A shaft carries a rack pinion at one end and plugs into a gearbox's hollow shaft at the other. From the pinion's free face, the pinion occupies 0 to 20 mm (bore 25 H6, 8 mm keyway) and must sit without play. A 25 x 52 x 15 mm ball bearing lies from 31 to 46 mm and must be held on the shaft both ways. The hollow shaft begins at 125 mm: bore 20 mm, 77 mm deep, 6 mm keyway, clamped by a collar. Its nearest bearing is centred at 177.5 mm. The tooth force is 2.2 kN at 10 mm, the torque 60 N m, reversing, at up to 1,000 rpm. The shaft must slide out of the gearbox by hand. 150 are made yearly.

Reversing torque would hammer a loose key, so the pinion is shrunk on over its key, and the seat is ground to 25.04 mm. The bearing seat, 25.01 mm, is a light press. The gearbox end, 19.99 mm, slides by hand until the collar closes. These three diameters are ground between centres in one set-up.

A 31 mm collar between pinion and bearing stops both, and a circlip holds the bearing's other side. Beyond it the shaft drops to 23 mm, so the bearing slides over freely from the gearbox end. The step to 20 mm butts on the hollow shaft and sets the depth. The shaft is 197 mm long.

The circlip's groove, 23.9 mm across, is the sharpest notch near the bearing. Bending there is about 60 N m, or 45 MPa, with 22 MPa of torsion. Quenched and tempered 42CrMo4 leaves a wide margin for the notch.

The part in FreeCAD (millimetres):

```python
"""Pinion shaft. z runs toward the gearbox; z = 0 lies 62 from the pinion's free face, which is at z = -62."""

import FreeCAD as App
import Part
from FreeCAD import Vector

LEAD_IN = 0.5
PLATE_FRONT = -45
PINION_W = 20
PINION_BACK = 17
PINION_BORE, PINION_SHRINK, PINION_KEY = 25, 0.04, (8, 7, 16, 4)  # H6/s6; DIN 6885 A: width, height, length, depth in the shaft
BEARING_BORE = 25
BEARING_W = 15
BEARING_AT = -31
SHAFT_GROOVE = (23.9, 1.3)  # DIN 471 25 x 1.2
SHAFT_START = PLATE_FRONT - PINION_BACK
SHAFT_COLLAR, SHAFT_WAIST, SHAFT_END_D = 31, 23, 20
SHAFT_SEAT_END, SHAFT_STEP, SHAFT_END = -11, 63, 135  # the step butts on the gearbox's hollow shaft
CENTRE = (3.5, 3)  # width and depth of the centres that the shaft is ground between
KEY, KEY_AT = (6, 6, 32, 3.5), 112  # DIN 6885 A
KEY_SEATS = [(PINION_KEY, PINION_BORE, SHAFT_START + PINION_W / 2), (KEY, SHAFT_END_D, KEY_AT)]


def turned(outline):
    """Revolves an outline of (diameter, z) about z."""
    points = [Vector(d / 2, 0, z) for d, z in outline]
    half = Part.Face(Part.makePolygon(points + points[:1]))
    return half.revolve(Vector(0, 0, 0), Vector(0, 0, 1), 360)


def ring_groove(floor, width, z):
    """A groove round a shaft, from z upward."""
    return turned([(floor, z), (2 * floor, z), (2 * floor, z + width), (floor, z + width)])


def shaft_outline(stock=0):
    """(diameter, z) of the pinion shaft, beginning at the pinion's free face; stock is left on the three ground diameters."""
    c, collar = 2 * LEAD_IN + stock / 2, SHAFT_START + PINION_W
    hub, seat, end = PINION_BORE + PINION_SHRINK + stock, BEARING_BORE + 0.01 + stock, SHAFT_END_D - 0.01 + stock  # s6, k6, g6
    return [(hub - 2 * c, SHAFT_START), (hub, SHAFT_START + c), (hub, collar), (SHAFT_COLLAR, collar), (SHAFT_COLLAR, BEARING_AT),
            (seat, BEARING_AT), (seat, SHAFT_SEAT_END - 1.5 * stock), (SHAFT_WAIST, SHAFT_SEAT_END + 3), (SHAFT_WAIST, SHAFT_STEP),
            (end, SHAFT_STEP), (end, SHAFT_END - c), (end - 2 * c, SHAFT_END)]


def key_seat(width, height, length, x, z):
    """A round-ended key, from x outward, with its middle at z."""
    r = width / 2
    low, high = z - length / 2 + r, z + length / 2 - r
    a, b = Vector(x, r, high), Vector(x, -r, high)
    c, d = Vector(x, -r, low), Vector(x, r, low)
    outline = Part.Wire([
        Part.Arc(a, Vector(x, 0, high + r), b).toShape(),
        Part.LineSegment(b, c).toShape(),
        Part.Arc(c, Vector(x, 0, low - r), d).toShape(),
        Part.LineSegment(d, a).toShape(),
    ])
    return Part.Face(outline).extrude(Vector(height, 0, 0))


shaft = turned([(0, SHAFT_START + CENTRE[1]), (CENTRE[0], SHAFT_START), *shaft_outline(), (CENTRE[0], SHAFT_END), (0, SHAFT_END - CENTRE[1])])
shaft = shaft.cut(ring_groove(*SHAFT_GROOVE, BEARING_AT + BEARING_W))
for (width, height, length, sink), d, z in KEY_SEATS:
    shaft = shaft.cut(key_seat(width, height, length, d / 2 - sink, z))

result = shaft
Part.show(result)
```
